On a wall-climbing robot, a small roller axle runs between two upright supports. This part is one of them; 100 are needed a year.

Datum: the corner where the roof's top meets the cross wall's outer face. x runs away from the wall, y up.

- The roof offers M3 screws from below at x = 26 and 62.
- The wall offers M3 screws at y = 14 and 44. All four lie in one plane.
- The axle end is held by an eccentric with a 12 mm journal, 5.8 mm long, centred at x = 77.25, y = 17.4. It must turn for adjustment.
- The eccentric's 33 mm head lies on the outer face and carries a ring of dots, which needs a fixed mark just beyond its rim, on the wall's side.
- Allow 500 N at the journal, in any direction.
- A toothed pulley begins at x = 105; the wall is 70 high.
- Outdoor use, dust and damp.

The support has to tie a roof and a wall together and hold one journal, so a flat plate does it. It is laser cut from 6 mm 6061 and then drilled and tapped in its edges. Six millimetres leaves 1.5 mm beside each M3 thread and matches the 5.8 mm journal. The bearing stress is only 500 / (12 × 6) = 7 MPa.

The hole is 12.2 mm, so the eccentric turns freely. The plate ends at x = 92, which leaves 8.7 mm of metal beyond the hole and 13 mm of air to the pulley. Its top slopes from 56 mm near the wall to 29 mm at the tip, because the upper wall screw needs height and the tip doesn't.

A window takes out metal between the screws. It starts 13 mm from both edges, clear of the 9.5 mm deep tapping holes. A 1.5 mm hole at x = 59.25, level with the journal, is the mark for the dots. It is drilled too, because it is too small to laser cut cleanly in 6 mm plate.

The model, in build123d:

```python
"""Cheek. Carries an end of the inner axle on its eccentric."""

import math
from build123d import *

DOWN = (Align.CENTER, Align.CENTER, Align.MAX)
PITCH = {3: 0.5, 4: 0.7, 5: 0.8, 6: 1.0, 14: 2.0}
BELT_PITCH = 10
BELT_BACK = 1
PULLEY_TEETH, ROLLER_TEETH = 30, 18
TRACK_TEETH, SHORT_TEETH = 115, 40
FOAM_T = 45
PULLEY_R, ROLLER_R = (n * BELT_PITCH / (2 * math.pi) for n in (PULLEY_TEETH, ROLLER_TEETH))
AXLE_X = (TRACK_TEETH - PULLEY_TEETH) * BELT_PITCH / 4
AXLE_Z = FOAM_T + BELT_BACK + PULLEY_R
ROLLER_DROP = PULLEY_R - ROLLER_R  # the small roller is centred lower than the drum, of the pulley's size, that shares its belt, so that the foam on that belt lies flat on the wall that the robot climbs
ROLLER_RUN = SHORT_TEETH * BELT_PITCH / 4
for _ in range(12):
    ROLLER_RUN = (SHORT_TEETH - (PULLEY_TEETH + ROLLER_TEETH) / 2) * BELT_PITCH / 2 - ROLLER_DROP * math.atan2(ROLLER_DROP, ROLLER_RUN)
ROLLER_X, ROLLER_Z = AXLE_X - ROLLER_RUN, AXLE_Z - ROLLER_DROP
ECCENTRIC_D = 12
ECCENTRIC_THROW = 1.5
ECCENTRIC_HEAD_D = 33
ECCENTRIC_PLAY = 0.2
DOT_D = 1.5
CHANNEL_X = 60
CHANNEL_H = 70
ROOF_TOP = AXLE_Z - CHANNEL_H / 2
CORNER_R = 2
CHEEK_T = 6
CHEEK_L = 92
CHEEK_H = 56
CHEEK_NOSE = 29
CHEEK_CROWN = 20
CHEEK_FOOT_SCREWS, CHEEK_BACK_SCREWS, CHEEK_THREAD, CHEEK_WINDOW = (26, 62), (14, 44), 8, ((13, 13), (54, 13), (54, 34), (13, 49))


def tapped_hole(d, depth):
    """A blind thread, drilled three pitches deeper."""
    core, deep = d - PITCH[d], depth + 3 * PITCH[d]
    Cylinder(d / 2, depth, align=DOWN, mode=Mode.SUBTRACT)
    Cylinder(core / 2, deep, align=DOWN, mode=Mode.SUBTRACT)


ECCENTRIC_AT = (ROLLER_X - CHANNEL_X, ROLLER_Z + ECCENTRIC_THROW - ROOF_TOP)
CHEEK_DOT = (ECCENTRIC_AT[0] - ECCENTRIC_HEAD_D / 2 - DOT_D, ECCENTRIC_AT[1])
CHEEK_THREADS = [Location((x, 0, CHEEK_T / 2), (90, 0, 0)) for x in CHEEK_FOOT_SCREWS] + [Location((0, y, CHEEK_T / 2), (0, -90, 0)) for y in CHEEK_BACK_SCREWS]

with BuildPart() as part:
    with BuildSketch() as plan:
        Polygon((0, 0), (CHEEK_L, 0), (CHEEK_L, CHEEK_NOSE), (CHEEK_CROWN, CHEEK_H), (0, CHEEK_H), align=None)
        Polygon(*CHEEK_WINDOW, align=None, mode=Mode.SUBTRACT)
        fillet(plan.vertices(), 2 * CORNER_R)
        with Locations(ECCENTRIC_AT):
            Circle((ECCENTRIC_D + ECCENTRIC_PLAY) / 2, mode=Mode.SUBTRACT)
    extrude(amount=CHEEK_T)
    with Locations(*CHEEK_THREADS):
        tapped_hole(3, CHEEK_THREAD)
    with Locations(CHEEK_DOT):  # the eccentric's dots are read against it
        Hole(DOT_D / 2)

result = part.part
```
